- Holds a spindle against the sea's push and carries its motor, inside a dry pressure case.
- Datum: floor of a recess in the end cap, 60 mm in diameter and 2 mm deep. Around it, four M5 threads at a radius of 24 mm, at 45°.
- Spindle: a 24 mm flange up to z = 5.3, then a 16.8 mm neck.
- Bearing: 51103 (17 x 30 x 9), from z = 5.3 to 14.3. It pushes up with 4.8 kN.
- Coupling: turns, 19.05 mm in diameter, z = 24 to 47.
- Motor's plate: on top at z = 47, with a 35.94 mm spigot 2 mm long. Peak torque 4 N m.
- Two position switches, M5 x 0.5 x 16, opposite each other at z = 26.5. Their tips stand 10.5 mm from the axis.
- Surroundings: a 78 mm bore.
- Six a year.

All the fits share one axis, so the housing is turned from bar. It stays dry, so 6061-T6 aluminium is enough. It is 59.94 mm in diameter, a close fit in the cap, and 47 mm high.

A 31 mm bore from below takes the bearing and ends at z = 14.3. The shoulder there, down to a 19 mm bore, bears 4,800 / 423 = 11 MPa. It is 7.7 mm thick, and above it a 36 mm recess clears the coupling and centres the motor's plate.

Four 5.5 mm holes run the full height for long screws into the cap. They carry the thrust at 1.2 kN each. Two flats, 26.5 mm from the axis, give the switch heads a square seat. From there a 16 mm switch ends at 10.5 mm, 1 mm clear of the coupling.

The part in OpenSCAD (millimetres):

```openscad
// Thrust housing. Takes the sea's 4.8 kN on the spindle, and carries the motor and both position switches.

$fn = 96;
eps = 0.01;

LANTERN_D = 60;
LANTERN_H = 47;
LANTERN_BORE = 19;
LANTERN_SCREWS = [for (k = [0:3]) 24 * [cos(45 + 90 * k), sin(45 + 90 * k)]];
PILOT_PLAY = 0.06;  // the thrust housing is centred in the cap, and the motor plate in the housing
SPINDLE_FLOAT = 0.3;
GLIDE_FLANGE = [18, 1];
SPINDLE_FLANGE = [24, 4];
THRUST = [17, 30, 9];
LANTERN_SEAT = GLIDE_FLANGE[1] + SPINDLE_FLOAT + SPINDLE_FLANGE[1] + THRUST[2];
LANTERN_RECESS = [36, 25];
// on the thrust housing
SWITCH_Z = 26.5;
SWITCH_FLAT = 26.5;
SWITCH_FLAT_FROM = 17;
SWITCH_THREAD = 5;

LANTERN_R = (LANTERN_D - PILOT_PLAY) / 2;
LANTERN_PROFILE = [
    [THRUST[1] / 2 + 0.5, 0],
    [LANTERN_R - 0.5, 0],
    [LANTERN_R, 0.5],
    [LANTERN_R, LANTERN_H - 0.5],
    [LANTERN_R - 0.5, LANTERN_H],
    [LANTERN_RECESS[0] / 2 + 0.5, LANTERN_H],
    [LANTERN_RECESS[0] / 2, LANTERN_H - 0.5],
    [LANTERN_RECESS[0] / 2, LANTERN_H - LANTERN_RECESS[1]],
    [LANTERN_BORE / 2, LANTERN_H - LANTERN_RECESS[1]],
    [LANTERN_BORE / 2, LANTERN_SEAT],
    [THRUST[1] / 2 + 0.5, LANTERN_SEAT]
];
M5_HOLE = 5.5;

module housing() {
    difference() {
        rotate_extrude() polygon(LANTERN_PROFILE);

        for (p = LANTERN_SCREWS)
            translate([p[0], p[1], -eps])
                cylinder(d = M5_HOLE, h = LANTERN_H + 2 * eps);

        for (angle = [0, 180])
            rotate(angle)
                translate([SWITCH_FLAT, -LANTERN_D / 2, SWITCH_FLAT_FROM])
                    cube([LANTERN_D, LANTERN_D, LANTERN_H]);

        translate([0, 0, SWITCH_Z])
            rotate([0, 90, 0])
                cylinder(d = SWITCH_THREAD, h = LANTERN_D, center = true);  // M5 x 0.5
    }
}

housing();
```
